- Outer skin of an 11 kg robotic mower. It floats 5 mm each way, so that sensors inside notice a touch from any side.
- Datum: x right, y forward of the drive axle, z above the lawn; mm.
- Stands on four rubber buffers with 15 mm hexagonal plates, top face z 193, M4 screws from above: (±140,−92), (±128,314).
- Wheels: 224 across, axle at z 112, outer faces at x ±214.
- Top panel, 3 thick, has bosses 7 across that end about 14 below its face, with 3.5 screws from below: (±30,−101), (±100,−114), (±164,8), (±143,160), (±130,260), (±66,392).
- Bumper: 2.2 screws through the nose at x ±20 and ±60, z 88, and through each flank at y 330, z 75.
- Dock pins, 6 across, enter the nose at x ±32, z 146.
- People may lift the mower by it: 110 N.
- Sun, rain and knocks. Yearly need: 5,000.

The skin gets knocked every day, so it should give and not crack. PP does that, is light, and fills a large mould well. Plain PP turns brittle in the sun, though, and then cracks, so the grade must be an impact copolymer with UV stabiliser. The wall is 3.4 mm.

The wheel arches have a 128 mm radius, centred 4 mm ahead of the axle. The smallest gap to the wheel is 12 mm, at the rear, and 7 mm remain when the shell has moved 5 mm.

Each buffer post is a deep well with a hexagonal socket under its floor, which holds the plate while the screw is tightened. Lifting pulls each buffer with about 28 N. The panel lies 0.5 mm above a sunk ledge. Its bosses drop into wells 9.4 mm across and stand on their floors, so its screws are out of sight.

The dock windows are 16 × 22 mm, which leaves a 6 mm pin 5 mm at each side for the float. Flats inside the nose seat the bumper's screws. Slides form the nose openings and the shallow field in the tail; the two flank holes are drilled in a jig.

The model, in CadQuery:

```python
"""Shell."""

import math
import cadquery as cq

WALL = 3
DRAFT = 1  # degrees, on bosses and wells
WHEEL_R = 112  # over the lugs; also the height of the axle
SKIN = [
    ((0, -176, 100), (0, -158, 234), (0, -145, 245), (0, -112, 245), (0, -103, 246), (0, -90, 247), (0, -70, 249), 6, 3, 0.9),
    ((42, -176, 100), (43, -158, 234), (43, -145, 245), (40, -112, 245), (35, -103, 246), (30, -90, 247), (19, -70, 249), 6, 3, 0.9),
    ((66, -176, 100), (66, -158, 234), (65, -145, 245), (62, -113, 245), (56, -103, 246), (49, -91, 247), (31, -69, 249), 6, 3, 0.9),
    ((83, -176, 100), (80, -159, 225), (79, -149, 236), (76, -124, 238), (73, -116, 239), (69, -107, 240), (39, -68, 249), 6, 3, 0.9),
    ((110, -176, 100), (107, -159, 227), (105, -150, 237), (100, -127, 241), (91, -119, 241), (83, -111, 240), (46, -65, 249), 6, 3, 0.9),
    ((161, -175, 100), (153, -159, 231), (146, -149, 241), (134, -125, 247), (111, -111, 244), (89, -98, 240), (55, -61, 249), 6, 3, 0.8),
    ((206, -163, 101), (190, -145, 233), (178, -135, 243), (160, -103, 250), (127, -90, 247), (94, -78, 240), (64, -53, 249), 6, 3, 0.7),
    ((226, -121, 102), (206, -102, 234), (196, -95, 245), (171, -67, 257), (135, -59, 251), (98, -51, 240), (72, -38, 249), 5, 4, 0.5),
    ((224, -65, 88), (210, -56, 241), (201, -53, 254), (174, -32, 271), (140, -26, 263), (101, -21, 239), (75, -12, 248), 3, 6, 0.3),
    ((222, 1, 68), (211, 3, 254), (200, 3, 265), (177, 14, 279), (143, 15, 268), (103, 15, 239), (74, 21, 246), 3, 6, 0.3),
    ((218, 62, 52), (209, 63, 235), (199, 63, 248), (176, 67, 263), (144, 66, 258), (103, 63, 238), (73, 62, 244), 3, 7, 0.3),
    ((214, 110, 48), (205, 106, 200), (194, 109, 221), (175, 112, 238), (141, 109, 242), (102, 105, 237), (73, 102, 242), 3, 9, 0.3),
    ((211, 139, 46), (198, 133, 167), (187, 138, 196), (170, 143, 220), (138, 141, 230), (103, 139, 236), (75, 136, 241), 3, 9, 0.3),
    ((196, 162, 46), (182, 157, 166), (172, 159, 194), (153, 162, 218), (128, 163, 227), (104, 164, 235), (80, 163, 241), 4, 5, 0.5),
    ((192, 213, 49), (174, 206, 189), (163, 206, 203), (146, 203, 218), (126, 204, 225), (107, 205, 234), (86, 207, 241), 3, 3, 0.6),
    ((193, 282, 51), (173, 275, 196), (164, 273, 207), (150, 270, 216), (132, 269, 223), (111, 267, 230), (89, 265, 238), 2, 3, 0.8),
    ((186, 348, 52), (169, 340, 195), (160, 333, 205), (147, 326, 212), (126, 319, 219), (105, 315, 225), (82, 310, 234), 0, 3, 0.9),
    ((150, 405, 52), (137, 394, 189), (128, 386, 198), (115, 376, 204), (98, 366, 211), (83, 360, 218), (61, 351, 226), 0, 3, 0.8),
    ((81, 442, 52), (75, 432, 184), (69, 423, 194), (61, 411, 199), (53, 402, 206), (43, 394, 213), (32, 383, 219), 0, 3, 0.7),
    ((0, 449, 52), (0, 440, 183), (0, 432, 192), (0, 421, 198), (0, 412, 204), (0, 403, 210), (0, 392, 217), 0, 3, 0.7),
]
LIP_H, LIP_ROOT, LIP_END = 9, 17, 15  # the lip along the hem runs out at this row, where the bumper begins
SHELL_T, PANEL_T, LEDGE_T, SEAM = 3.4, 3, 2.8, 0.5
OPENING_LIP, VALLEY_BLEND = 5, 12
ARCH_Y, ARCH_R = 4, 128
ARCH_FRONT, ARCH_REAR = (138, 35), [(-131, 105), (-146, 99), (-152, 92)]  # y, z
BAND_W, BAND_PROUD = 9, 1.4  # the raised band round each arch
SCOOP = [(68, 186, -0.8), (76, 172, 1.2), (84, 160, 1.3), (100, 154, 1.1), (125, 152, 0.5), (152, 151, -0.5)]  # height, rear end and depth of the scoop in each flank
SCOOP_L = 75
REAR_FIELD = [(57, 212), (80, 202), (143, 201), (145, 135), (76, 137), (52, 165)]  # x, z of the sunk field in the tail
REAR_FIELD_DEEP, REAR_FIELD_R = 1.2, 12
TILES, TILE_PITCH, TILE_W, TILE_H, TILE_Z = 8, 15.6, 14, 16, 186
PANEL_SCREWS = [(30, -101), (100, -114), (164, 8), (143, 160), (130, 260), (66, 392)]
POSTS = [(140, -92), (128, 314)]
BUFFER_D = 15
BUFFER_H = 30
BUFFER_SOCKET = 1.8  # depth of the hexagonal sockets that keep their plates from turning
BUMPER_SCREWS, BUMPER_SCREW_Z = (20, 60), 88
FLANK_SCREW = (330, 75)
RIM_Z = 160
CONTACT_X = 32
CONTACT_TOP = 158
CLEAR = {2.2: 2.6, 2.9: 3.4, 3.5: 4, 4.2: 4.8}
BUFFER_Z = RIM_Z + WALL
POST_TOP = BUFFER_Z + BUFFER_H + WALL
X, Y, UP = cq.Vector(1, 0, 0), cq.Vector(0, 1, 0), cq.Vector(0, 0, 1)


def tan(degrees):
    return math.tan(math.radians(degrees))


def both(places):
    """The places on the right, and their mirror images on the left."""
    return [(side * x, *rest) for x, *rest in places for side in ((1, -1) if x else (1,))]


def around(radius, count, start=0):
    return [(radius * math.cos(a := math.radians(start + k * 360 / count)), radius * math.sin(a)) for k in range(count)]


def group(bodies):
    """Several bodies on one workplane."""
    return cq.Workplane("XY").newObject(bodies)


def turned(profile, at=(0, 0)):
    """A body of revolution about an upright axis, from (radius, z) corners."""
    body = cq.Workplane("XZ").polyline(profile).close().revolve(360, (0, 0, 0), (0, 1, 0))
    return body.translate((at[0], at[1], 0)).val()


def peg(at, d, root, tip, draft=DRAFT):
    """An upright boss, well or core pin: d across at its root, narrowing toward its tip."""
    return turned([(0, root), (d / 2, root), (d / 2 - abs(tip - root) * tan(draft), tip), (0, tip)], at[:2])


def bore(at, d, mouth, end, lead=0.5):
    """A plain upright hole with a lead-in at its mouth."""
    way = math.copysign(1, end - mouth)
    return turned([(0, mouth), (d / 2 + lead, mouth), (d / 2, mouth + way * lead), (d / 2, end), (0, end)], at[:2])


def outline(corners, grow=0.0, z=0.0):
    """A closed polygon through (x, y, corner radius), anticlockwise, grown outward."""
    arcs = []
    for k, (x, y, r) in enumerate(corners):
        p = cq.Vector(x, y, z)
        before = cq.Vector(*corners[k - 1][:2], z)
        after = cq.Vector(*corners[(k + 1) % len(corners)][:2], z)
        a, b = (p - before).normalized(), (after - p).normalized()
        turn, half = math.copysign(1, a.cross(b).z), (b - a).normalized()
        centre, radius = p + half * (r / abs(a.cross(half).z)), r + turn * grow
        arcs.append([centre + way * radius for way in (a.cross(UP) * turn, half * -1, b.cross(UP) * turn)])
    edges = []
    for k, arc in enumerate(arcs):
        edges += [cq.Edge.makeThreePointArc(*arc), cq.Edge.makeLine(arc[2], arcs[(k + 1) % len(arcs)][0])]
    return cq.Wire.assembleEdges(edges)


def closed(half):
    """The whole polygon, from its right half."""
    return [*half, *((-x, y, r) for x, y, r in half[::-1])]


def oblong(w, l, r, at=(0, 0)):
    return [(at[0] + i * w / 2, at[1] + j * l / 2, r) for i, j in ((1, -1), (1, 1), (-1, 1), (-1, -1))]


def tiers(corners, *levels):
    """A solid through the outline at each (growth, z)."""
    return cq.Solid.makeLoft([outline(corners, grow, z) for grow, z in levels], True)


def drafted(corners, root, tip, draft=DRAFT):
    """The outline at its root, narrowing toward its tip."""
    return tiers(corners, (0, root), (-abs(tip - root) * tan(draft), tip))


def hexagon(across, at=(0, 0), r=1):
    return [(at[0] + x, at[1] + y, r) for x, y in around(across / math.sqrt(3), 6)]


def buffer_socket(at, floor, way):
    """The room for a buffer's hexagonal plate, with its lead-in."""
    return tiers(hexagon(BUFFER_D, at), (0.15, floor), (0.2, floor + way * (BUFFER_SOCKET - 0.5)), (0.7, floor + way * BUFFER_SOCKET))


STEPS = 3 * (len(SKIN) - 1)


def row_at(u):
    """The skin's row at u, from 0 at the tail to the last row's number at the nose."""
    row = lambda points, side=1: [cq.Vector(side * p[0], p[1], p[2]) if isinstance(p, tuple) else p for p in points]
    rows = [row(SKIN[1], -1), *(row(points) for points in SKIN), row(SKIN[-2], -1)]
    k = min(max(int(u), 0), len(SKIN) - 2)
    t = u - k
    a, b, c, d = (1 - t) ** 3 / 6, (3 * t**3 - 6 * t * t + 4) / 6, (-3 * t**3 + 3 * t * t + 3 * t + 1) / 6, t**3 / 6
    return [p * a + q * b + r * c + s * d for p, q, r, s in zip(*rows[k : k + 4])]


def blended(before, corner, after, size):
    """Start, middle and end of the blend at a corner."""
    a, b = corner + (before - corner).normalized() * size, corner + (after - corner).normalized() * size
    return [a, (a + b + corner * 2) * 0.25, b]


def inset(before, corner, after, along, by):
    """The corner of the inner face."""
    a, b = along.cross(corner - before).normalized(), along.cross(after - corner).normalized()
    return corner - (a + b) * (by / (1 + a.dot(b)))


def sections(u):
    """The cuts through shell and top panel at u, each as a chain of bands: two points for a ruled band, three for a curved one."""
    foot, shoulder, brow, seam, slope, valley, edge, flare, blend, share = row_at(u)
    along = [(b - a).normalized() for a, b in zip(row_at(u - 0.01)[:7], row_at(u + 0.01)[:7])]
    out, rise = along[0].cross(UP).normalized(), (shoulder - foot) * (1 / (shoulder - foot).z)
    inward, in_edge = UP.cross(along[3]).normalized(), UP.cross(along[6]).normalized()
    hem, root = foot + out * (flare if u < LIP_END else 0), foot + rise * LIP_ROOT
    crest, near = hem + rise * LIP_H, seam + (brow - seam).normalized() * 6
    top = lambda t: seam * (1 - t) ** 2 + slope * (2 * t * (1 - t)) + valley * (t * t)
    ledge = [seam + inward * 0.2, top(share / 2), top(share)]
    hem_in, near_in = hem - out * SHELL_T, inset(brow, near, seam, along[3], SHELL_T)
    crest_in, root_in = inset(hem, crest, root, along[0], SHELL_T), inset(crest, root, shoulder, along[0], SHELL_T)
    shoulder_in, brow_in = inset(root, shoulder, brow, along[1], SHELL_T), inset(shoulder, brow, seam, along[2], SHELL_T)
    shell = [[hem], blended(hem, crest, root, 2.5), blended(crest, root, shoulder, 2.5), blended(root, shoulder, brow, blend), blended(shoulder, brow, seam, blend), [seam],
             [p - UP * (PANEL_T + SEAM) for p in ledge], [p - UP * (PANEL_T + SEAM + LEDGE_T) for p in ledge[::-1]], [near_in],
             blended(near_in, brow_in, shoulder_in, 0.7 * blend), blended(brow_in, shoulder_in, root_in, 0.7 * blend), [root_in], [crest_in], [hem_in]]
    brim, drop = edge - in_edge * 1.5 + UP * 0.5, edge + in_edge - UP * OPENING_LIP
    hump = [seam + inward * SEAM + UP * (SEAM * (slope - seam).normalized().z), top(0.35), top(0.7)]
    size = min(VALLEY_BLEND, (top(0.76) - valley).Length, 0.6 * (brim - valley).Length)
    hollow = blended(top(0.7), valley, brim, size)
    panel = [hump, hollow, blended(valley, brim, drop, 2.5), [drop], [drop - in_edge * 2.4], [brim - in_edge * 1.4 - UP * PANEL_T], *([p - UP * PANEL_T for p in run[::-1]] for run in (hollow, hump))]
    chain = lambda runs: [band for k, run in enumerate(runs) for band in ([run] if len(run) > 1 else []) + [[run[-1], runs[(k + 1) % len(runs)][0]]]]
    return chain(shell), chain(panel)


def ring(points):
    """A curve through points from tail to nose, square to the middle plane at both ends."""
    ends = [cq.Vector(0, p.y, p.z) for p in (points[0], points[-1])]
    ways = [cq.Vector(points[1].x, 0, 0), cq.Vector(-points[-2].x, 0, 0)]
    return cq.Edge.makeSpline([ends[0], *points[1:-1], ends[1]], tangents=ways, parameters=[float(k) for k in range(len(points))], scale=False)


def swept(chains):
    """The solid through one chain of bands at each step from tail to nose, and its mirror image."""
    faces = []
    for band in zip(*chains):
        rings = [ring(points) for points in zip(*band)]
        if len(rings) == 2:
            faces.append(cq.Face.makeRuledSurface(*rings))
        else:
            faces.append(cq.Solid.makeLoft([cq.Wire.assembleEdges([edge]) for edge in rings]).Faces()[0])
    return cq.Solid.makeSolid(cq.Shell.makeShell([*faces, *(face.mirror("YZ") for face in faces)])).fix()


SHELL_SKIN, PANEL_SKIN = [swept(chains) for chains in zip(*(sections(k / 3) for k in range(STEPS + 1)))]


def last_hit(body, start, way):
    """The point where a line from start finally leaves the body."""
    inside = cq.Edge.makeLine(start, start + way * 500).intersect(body)
    return max((v.Center() for v in inside.Vertices()), key=lambda p: p.dot(way))


def wall_at(u, z, off=0.0):
    """The point of the shell's wall at u and height z, stood off from it."""
    at = lambda v: (row := row_at(v))[0] + (row[1] - row[0]) * ((z - row[0].z) / (row[1] - row[0]).z)
    return at(u) + (at(u + 0.01) - at(u - 0.01)).cross(UP).normalized() * off


def wall_where(axis, value, z, low, high):
    """The u between low and high at which the wall passes a value along X or Y."""
    rising = wall_at(high, z).dot(axis) > wall_at(low, z).dot(axis)
    for _ in range(24):
        middle = (low + high) / 2
        low, high = (middle, high) if (wall_at(middle, z).dot(axis) < value) == rising else (low, middle)
    return low


def nose_y(x, z):
    return wall_at(wall_where(X, abs(x), z, 16, len(SKIN) - 1), z).y


def on_panel(x, y):
    """The point of the top panel above (x, y), and the normal there."""
    start, side = cq.Vector(abs(x), y, 0), math.copysign(1, x)
    point = last_hit(PANEL_SKIN, start, UP)
    normal = PANEL_SKIN.facesIntersectedByLine(start, UP)[-1].normalAt(point)
    return cq.Vector(x, y, point.z), cq.Vector(side * normal.x, normal.y, normal.z)


def under_panel(body, at, depth):
    """What lies of the body more than depth under the top panel's face."""
    point, normal = on_panel(*at[:2])
    plane = cq.Plane(point - UP * depth, Y.cross(normal), normal)
    return body.intersect(cq.Workplane(plane).rect(200, 200).extrude(-200).val())


def well_floor(at):
    """Where a boss of the top panel stands in its well in the shell."""
    return round(on_panel(*at)[0].z) - 14


def arch():
    top = [(ARCH_Y + ARCH_R * math.cos(a), WHEEL_R + ARCH_R * math.sin(a)) for a in map(math.radians, (4, 90, 168))]
    return (
        cq.Workplane("YZ", origin=(150, 0, 0))
        .moveTo(*top[0])
        .threePointArc(top[1], top[2])
        .spline(ARCH_REAR, tangents=[(-0.2, -1), (-1, -1)], includeCurrent=True)
        .lineTo(ARCH_REAR[-1][0] - 5, 0)
        .lineTo(ARCH_FRONT[0] + 3, 0)
        .lineTo(*ARCH_FRONT)
        .close()
        .extrude(200)
        .val()
    )


def arch_band():
    """It follows the right arch, and runs out into the lip at both ends."""
    on_circle = [((ARCH_Y + ARCH_R * math.cos(a), WHEEL_R + ARCH_R * math.sin(a)), (math.cos(a), math.sin(a))) for a in map(math.radians, range(4, 169, 12))]
    (y0, z0), (y1, z1) = ARCH_FRONT, on_circle[0][0]
    stations = [*(((y0 + (y1 - y0) * (z - z0) / (z1 - z0), z), (1, 0)) for z in (58, 76, 98)), *on_circle, ((-122, 135), (-1, 0.2)), ((-126, 116), (-1, 0.3))]
    wires = []
    for k, ((y, z), (dy, dz)) in enumerate(stations):
        proud = BAND_PROUD if 0 < k < len(stations) - 1 else -0.6
        at = lambda w: cq.Vector(0, y + dy * w, z + dz * w)
        edge, crest = [p + X * wall_at(wall_where(Y, p.y, p.z, 6, 14), p.z).x for p in (at(-2), at(BAND_W))]
        foot = at(BAND_W + 4) + X * last_hit(SHELL_SKIN, at(BAND_W + 4), X).x
        crest = cq.Vector(min(crest.x, foot.x + 2), crest.y, crest.z)
        corners = [edge - X * 2.2, edge + X * proud, crest + X * proud, foot - X * 1.1, edge + (crest - edge) * 0.7 - X * 2.2]
        wires.append(cq.Wire.makePolygon(corners, close=True))
    return cq.Solid.makeLoft(wires)


def scoop():
    """The room that the right flank's scoop takes: deepest at its rounded corner, running out forward and upward."""
    wires = []
    for z, y, deep in SCOOP:
        at = lambda ahead, off: wall_at(wall_where(Y, y + ahead, z, 11, 16), z, off)
        floor = [at(ahead, -deep * share + 0.6 * (1 - share)) for ahead, share in ((-4, 0), (6, 1), *((SCOOP_L * t, 1.1 - 1.1 * t) for t in (0.25, 0.5, 0.75, 1)))]
        back = [floor[-1], floor[-1] + X * 25, floor[0] + X * 10, floor[0]]
        curve = cq.Edge.makeSpline(floor, parameters=[0.0, 0.15, 0.3, 0.55, 0.8, 1.0])
        wires.append(cq.Wire.assembleEdges([curve, *(cq.Edge.makeLine(a, b) for a, b in zip(back, back[1:]))]))
    return cq.Solid.makeLoft(wires)


def tail_layer(points, depth):
    """What lies behind a face that runs depth under the tail's wall, within the outline (x, z, corner radius)."""
    us = [k / 2 for k in range(-12, 13)]
    rails = []
    for z in (120, 222):
        wall = [wall_at(abs(u), z, -depth) for u in us]
        rails.append(cq.Edge.makeSpline([cq.Vector(-p.x if u < 0 else p.x, p.y, p.z) for u, p in zip(us, wall)], parameters=us))
    wire = outline(points).moved(cq.Location(cq.Plane.named("XZ", (0, -220, 0))))
    block = cq.Solid.extrudeLinear(cq.Face.makeFromWires(wire), cq.Vector(0, 80, 0))
    return min(block.split(cq.Face.makeRuledSurface(*rails)).Solids(), key=lambda s: s.Center().y)


def along_y(body, x, y, z):
    """An upright body laid so that its axis points forward from (x, y, z)."""
    return body.moved(cq.Location(cq.Vector(x, y, z), X, -90))


def screw_land(x):
    """The flat inside the nose on which a bumper screw's head bears."""
    return round(nose_y(abs(x) + 3, BUMPER_SCREW_Z + 3) - SHELL_T - 0.1, 1)


def nose_openings(reach=480):
    """Screw holes for the bumper, and the windows for the dock's pins."""
    holes = [along_y(peg((0, 0), CLEAR[2.2], -0.5, reach - screw_land(x), -0.5), x, screw_land(x), BUMPER_SCREW_Z) for x, in both((x,) for x in BUMPER_SCREWS)]
    return holes + [along_y(drafted(oblong(16, 22, 4), 0, reach - 430, draft=-1), x, 430, CONTACT_TOP - 12) for x in (-CONTACT_X, CONTACT_X)]


def flank_hole():
    """Where a screw holds the bumper's right end: square to the shell's wall."""
    y, z = FLANK_SCREW
    u = wall_where(Y, y, z, 13, 18)
    point = wall_at(u, z)
    out = (wall_at(u + 0.01, z) - wall_at(u - 0.01, z)).cross(wall_at(u, z + 1) - point).normalized()
    return cq.Solid.makeCylinder(CLEAR[2.2] / 2, 6, point - out * 5, out)


deep = PANEL_T + SEAM + LEDGE_T / 2
band, opening, hollow = arch_band(), arch(), scoop()
shell = (
    cq.Workplane(obj=SHELL_SKIN)
    .union(group([band, band.mirror("YZ")]))
    .cut(group([opening, opening.mirror("YZ"), hollow, hollow.mirror("YZ")]))
)

# The sunk field in the tail, with its row of tiles
field = [(x, z, REAR_FIELD_R) for x, z in REAR_FIELD[::-1]]
tiles = [tail_layer(oblong(TILE_W, TILE_H, 1, ((k - (TILES - 1) / 2) * TILE_PITCH, TILE_Z)), REAR_FIELD_DEEP + 0.5) for k in range(TILES)]
shell = shell.cut(group([tail_layer(closed(field), REAR_FIELD_DEEP)])).cut(group(tiles))

# Wells for the panel's bosses and for the rubber buffers
screws = [(*p, well_floor(p)) for p in both(PANEL_SCREWS)]  # x, y, floor of the well
posts = both(POSTS)
shell = (
    shell.union(group([under_panel(peg(p, 14, p[2] - 2.5, 300, -DRAFT), p, deep) for p in screws]))
    .union(group([under_panel(peg(p, 22, POST_TOP - WALL - BUFFER_SOCKET, 300, -DRAFT), p, deep) for p in posts]))
    .cut(group(
        [peg(p, 9.4, p[2], 300, -DRAFT) for p in screws]
        + [peg(p, 17, POST_TOP, 300, -DRAFT) for p in posts]
        + [buffer_socket(p, POST_TOP - WALL, -1) for p in posts]
    ))
    .cut(group(
        [peg(p, CLEAR[3.5], p[2] - 3, p[2] + 1, 0) for p in screws]
        + [bore(p, 4.5, POST_TOP - WALL, POST_TOP + 1) for p in posts]
    ))
)

# Seats for the bumper's screws
for x, in both((x,) for x in BUMPER_SCREWS):
    y, z = screw_land(x), BUMPER_SCREW_Z
    levels = [
        (3.1, z - 3.5, lambda v: y),
        (3.2, z + 3.5, lambda v: y - 0.08),
        (3.6, z + 45, lambda v: nose_y(x + v, z + 45) - 2.7),
    ]
    wires = []
    for half, height, back in levels:
        corners = [(x - half, back(-half), height), (x + half, back(half), height)]
        corners += [(x + v, nose_y(x + v, height) - 1.2, height) for v in (half, -half)]
        wires.append(cq.Wire.makePolygon([cq.Vector(*p) for p in corners], close=True))
    shell = shell.union(group([cq.Solid.makeLoft(wires, True)]))
shell = shell.cut(group(nose_openings()))

hole = flank_hole()
result = shell.cut(group([hole, hole.mirror("YZ")]))
```
